Two upright ties join the block of a 2 t hand press to its crosshead and share the pressing force of 19.6 kN evenly, so each takes 9.8 kN in tension, as often as every 90 seconds. Each stands in a locating recess of 23 mm H7, 2.5 mm deep, in the block's top face, and the crosshead, whose underside lies 147 mm above that face, has the same recess facing it; the upper die's alignment with the ram depends on both fits. Block and crosshead are 7075-T6, with at least 45 mm of solid metal under the lower recess and a crosshead 22 mm thick that is open from above; a tank cover's edge passes 13.5 mm from one tie's axis, electrolyte splashes and ethanol reach the surface, and 600 are needed a year.

The ends decide the strength here. The 24 mm shank sees only 9,800 N / 452 mm² = 22 MPa, and it leaves 1.5 mm to the tank cover.

Below, an M16 stud 30 mm long screws into the block. Its weakest section is the thread's run-out groove, 13 mm across: 9,800 / 133 = 74 MPa, which C45 carries easily. Behind groove and tip chamfer, 24.5 mm of thread remain, about 1.5 diameters, because the aluminium is the weaker partner. On top, an M14 hole tapped 23 mm deep takes a screw through the crosshead, which so comes off without turning the column.

Pilots of 22.96 mm at both ends locate it with 0.04 mm play. The end faces are 152 mm apart and seat on the floors of the recesses; the shank starts with a bevel at each recess's mouth, so no shoulder touches first. Two flats, 20 mm across, take a spanner. It is turned, and chromed against the electrolyte.

CAD program (build123d, mm):

```python
"""Column. A pilot at each end holds the crosshead, and so the upper die, on the ram's axis.
Upright as fitted; z = 0 is the lower end face, on the recess's floor, 2.5 below the block's top face."""

from math import copysign, radians, tan
from build123d import *

DOWN = (0, 0, -1)
RUNNING = 0.04  # play, on the diameter
EDGE = 0.5  # chamfer
FINE_EDGE = 0.3
MOUTH = 2 * FINE_EDGE  # a tapped or reamed hole is countersunk this much over its size
DRILL_POINT = 118
PITCH = {3: 0.5, 4: 0.7, 5: 0.8, 6: 1, 8: 1.25, 10: 1.5, 12: 1.75, 14: 2, 16: 2}  # ISO 261 coarse
RUN_OUT = {0.75: 1, 1: 1.5, 1.5: 2.5, 2: 4}  # by pitch: length of the groove in which a thread ends
UNDER_ROOT = {0.75: 0.6, 1: 0.8, 1.5: 1.15, 2: 1.5}  # by pitch: depth of that groove, and the chamfer at the tip
SPARE_DRILLED = 2.5  # pitches drilled past the tap
BLOCK_H = 121
COLUMN_D = 24
COLUMN_FLATS = 20
COLUMN_FLAT_Z = 19
COLUMN_FLAT_H = 16.5
COLUMN_STUD_M = 16
COLUMN_STUD_L = 30
COLUMN_RECESS = 2.5
COLUMN_RECESS_D = 23  # bored H7, in block and crosshead
COLUMN_Z = BLOCK_H - COLUMN_RECESS
HEAD_T = 22
HEAD_TOP = 290
HEAD_Z = HEAD_TOP - HEAD_T
COLUMN_L = HEAD_Z + COLUMN_RECESS - COLUMN_Z
COLUMN_SCREW_M = 14
COLUMN_SCREW_DEPTH = 23


def point_length(d, angle=DRILL_POINT):
    """How far a drill's point runs ahead of the diameter d."""
    return d / 2 / tan(radians(angle / 2))


def half_section(*corners):
    """The sketch of a turned shape, from corners (diameter, z)."""
    with BuildSketch(Plane.XZ) as sketch:
        Polygon(*[(d / 2, z) for d, z in corners], align=None)
    return sketch.sketch


def stepped(start, *steps):
    """The half section of a stepped shaft that begins at z = start; each step is (diameter, z of its end)."""
    corners, z = [(0, start)], start
    for d, end in steps:
        corners += [(d, z), (d, end)]
        z = end
    return half_section(*corners, (0, z))


def band(inner_d, outer_d, start, length):
    """The half section of a ring or groove."""
    return half_section((inner_d, start), (outer_d, start), (outer_d, start + length), (inner_d, start + length))


def drill(at, way, *steps, flat=False):
    """Cuts a stepped hole; each step is (diameter, depth). It ends in a drill's point unless it is flat."""
    corners, z = [(0, 0)], 0
    for d, depth in steps:
        corners += [(d, z), (d, depth)]
        z = depth
    point = 0 if flat else point_length(steps[-1][0])
    section = half_section(*corners, (0, z + point))
    revolve(Plane(at, z_dir=way).location * section, Axis(at, way), mode=Mode.SUBTRACT)


def tapped(m, depth):
    """The steps of a blind hole with a coarse thread."""
    return (m, depth), (m - PITCH[m], depth + SPARE_DRILLED * PITCH[m])


def countersink(at, way, d):
    """Cuts a cone of 90 degrees."""
    section = half_section((0, 0), (d, 0), (0, d / 2))
    revolve(Plane(at, z_dir=way).location * section, Axis(at, way), mode=Mode.SUBTRACT)


def tapped_hole(at, way, m, depth):
    drill(at, way, *tapped(m, depth))
    countersink(at, way, m + MOUTH)


def groove(d, depth, start, length):
    """Cuts a groove in a shank of diameter d, or, if the depth is negative, in a bore."""
    revolve(band(d - 2 * depth, d, start, length), Axis.Z, mode=Mode.SUBTRACT)


def thread_ends(builder, m, pitch, shoulder, tip):
    """Chamfers an outside thread's tip, and cuts the groove in which it ends at its shoulder."""
    chamfer(rims(builder, (m, tip)), UNDER_ROOT[pitch])
    groove(m, UNDER_ROOT[pitch], shoulder, copysign(RUN_OUT[pitch], tip - shoulder))


def rims(builder, *circles):
    """The round edges at each (diameter, z)."""
    return [
        edge
        for edge in builder.edges().filter_by(GeomType.CIRCLE)
        if any(abs(2 * edge.radius - d) < 1e-3 and abs(edge.arc_center.Z - z) < 1e-3 for d, z in circles)
    ]


pilot = COLUMN_RECESS_D - RUNNING
with BuildPart() as column:
    revolve(stepped(-COLUMN_STUD_L, (COLUMN_STUD_M, 0), (pilot, COLUMN_L)), Axis.Z)
    start, end = COLUMN_RECESS, COLUMN_L - COLUMN_RECESS
    revolve(half_section((pilot, start), (COLUMN_D, start + EDGE), (COLUMN_D, end - EDGE), (pilot, end)), Axis.Z)
    thread_ends(column, COLUMN_STUD_M, PITCH[COLUMN_STUD_M], 0, -COLUMN_STUD_L)
    chamfer(rims(column, (pilot, 0), (pilot, COLUMN_L)), FINE_EDGE)
    tapped_hole((0, 0, COLUMN_L), DOWN, COLUMN_SCREW_M, COLUMN_SCREW_DEPTH)
    with BuildSketch(Plane.XY.offset(COLUMN_FLAT_Z)):
        with PolarLocations(COLUMN_FLATS / 2, 2):
            Rectangle(COLUMN_D, COLUMN_D, align=(Align.MIN, Align.CENTER))
    extrude(amount=COLUMN_FLAT_H, mode=Mode.SUBTRACT)

result = column.part
```
